- Outer face of a robot's drive wheel. It keeps the tyre on, and comes off when the tyre is changed.
- Heights run outward from the rotor's flat end face.
- Rotor: centring step 59 mm across and 1 mm deep at the face's edge; three M2.5 threads on a 21 mm circle, 4.6 mm deep.
- Screws: M2.5 × 12, button heads 4.7 mm across and 1.4 high.
- Tyre: bore 64.7 mm when fitted; its edge stands at 0.4 mm and should be squeezed to the face. Round it is a recess 68.4 mm across.
- Room outward: 18 mm.
- Takes 60 N of side load from the tyre, knocks from door frames, and the first blow if a parcel is dropped.
- Wet floors; seen by the customer.
- 30,000 a year, at low cost.

This part gets knocked and looked at, and it has to be cheap. Zinc suits that: it fills a 1.8 mm wall cleanly, the die lasts, and every face can stay as cast. It is tumbled and painted.

The rim is 66.4 mm across. It overlaps the tyre by 0.85 mm all round and presses its edge down by 0.4 mm. A lip 0.8 mm deep fits over the centring step with 0.15 mm of play a side, so the cap finds its place before the screws go in.

The middle rises as a flat-topped cone to 9.7 mm, with large blends that shed knocks. A hollow cone would sag under the screws, so each stands on a pillar, 6 mm across at its foot, that rests on the rotor. The recesses are 6.9 mm wide and 1.6 deep, which sinks the heads. From their floor at 8.1 mm, a 12 mm screw leaves 3.9 mm in the thread.

The model, in FreeCAD:

```python
"""Cap. z runs outward along the axle from the middle of the tyre's width; the rotor's end face is at FRONT_Z, 18.8 mm."""

import FreeCAD as App
import Part
from FreeCAD import Vector
from math import cos, radians, sin, tan

LEAD = 0.3  # blend radius on the lip's edges
DRAFT = 3  # degrees, where a wall doesn't state its own; here the rim has 0.5, the pillars and screw holes 2
CAST_R = 0.8  # inside corners of die castings
MOTOR_L = 40.3
TYRE_W = 43
BACK_Z = -TYRE_W / 2
FRONT_Z = BACK_Z + MOTOR_L
CAP_D, CAP_RIM_Z, CAP_TOP_Z = 66.4, 21, 28.5
CONE_FOOT_R, CONE_TOP_R, CONE_FOOT_BLEND, CONE_TOP_BLEND = 21.4, 17.4, 4.5, 2
CAP_WALL, CAP_LIP_H, CAP_POST_D = 1.8, 0.8, 6
CAP_SCREW_CIRCLE, FIRST_CAP_SCREW = 21, 104.5
RECESS_D, RECESS_Z = 6.9, 26.9
PILOT_D = 59


def lean(height, degrees=DRAFT):
    """How far a drafted wall moves over its height."""
    return abs(height) * tan(radians(degrees))


def outline(corners):
    """A closed face on XZ through corners (u, v) or (u, v, blend radius), the first one sharp; a half section to revolve."""
    points = [Vector(c[0], 0, c[1]) for c in corners]
    edges = []
    last = points[0]
    for i in range(1, len(corners)):
        corner = points[i]
        if len(corners[i]) == 3:
            blend = corners[i][2]
            back = (points[i - 1] - corner).normalize()
            ahead = (points[(i + 1) % len(points)] - corner).normalize()
            half = back.getAngle(ahead) / 2
            setback = blend / tan(half)
            start, end = corner + back * setback, corner + ahead * setback
            middle = corner + (back + ahead).normalize() * (blend / sin(half) - blend)
            edges.append(Part.LineSegment(last, start).toShape())
            edges.append(Part.Arc(start, middle, end).toShape())
            last = end
        else:
            edges.append(Part.LineSegment(last, corner).toShape())
            last = corner
    edges.append(Part.LineSegment(last, points[0]).toShape())
    return Part.Face(Part.Wire(edges))


def revolve(face):
    """A full turn about the axle."""
    return face.revolve(Vector(0, 0, 0), Vector(0, 0, 1), 360)


def cap_section():
    """Outer and inner line of the cap, each from the axis to the parting at the rim."""
    r, inset, lip = CAP_D / 2, 0.6 * CAP_WALL, PILOT_D / 2 + 0.15
    outer = [(0, CAP_TOP_Z), (CONE_TOP_R, CAP_TOP_Z, CONE_TOP_BLEND), (CONE_FOOT_R, CAP_RIM_Z, CONE_FOOT_BLEND),
             (r - lean(CAP_RIM_Z - FRONT_Z, 0.5), CAP_RIM_Z, 0.4), (r, FRONT_Z)]
    inner = [(0, CAP_TOP_Z - CAP_WALL), (CONE_TOP_R - inset, CAP_TOP_Z - CAP_WALL, CAST_R), (CONE_FOOT_R - inset, FRONT_Z, CONE_FOOT_BLEND + CAP_WALL),
             (lip, FRONT_Z), (lip + 0.15, FRONT_Z - CAP_LIP_H, LEAD), (lip + 1.5, FRONT_Z - CAP_LIP_H, LEAD), (lip + 1.8, FRONT_Z), (r, FRONT_Z)]
    return outer, inner


outer, inner = cap_section()
post, seat, under = CAP_POST_D / 2, RECESS_D / 2, RECESS_Z - 1.5
# carries the screw's load down to the rotor end
pillar = revolve(outline([(0, FRONT_Z), (post, FRONT_Z), (post + lean(under - FRONT_Z, 2), under, 0.5), (seat + 1.1, under, 0.5),
                          (seat + 1.3, RECESS_Z), (0, RECESS_Z)]))
recess = revolve(outline([(0, FRONT_Z), (1.4 + lean(RECESS_Z - FRONT_Z, 2), FRONT_Z), (1.4, RECESS_Z), (seat - 0.15, RECESS_Z, 0.4),
                          (seat, CAP_TOP_Z), (0, CAP_TOP_Z)]))

cap = revolve(outline(outer + inner[-2::-1]))
angles = [radians(FIRST_CAP_SCREW + 120 * i) for i in range(3)]
screws = [Vector(cos(a), sin(a), 0) * (CAP_SCREW_CIRCLE / 2) for a in angles]
cap = cap.multiFuse([pillar.translated(p) for p in screws]).removeSplitter()
cap = cap.cut([recess.translated(p) for p in screws]).removeSplitter()

result = cap
Part.show(result)
```
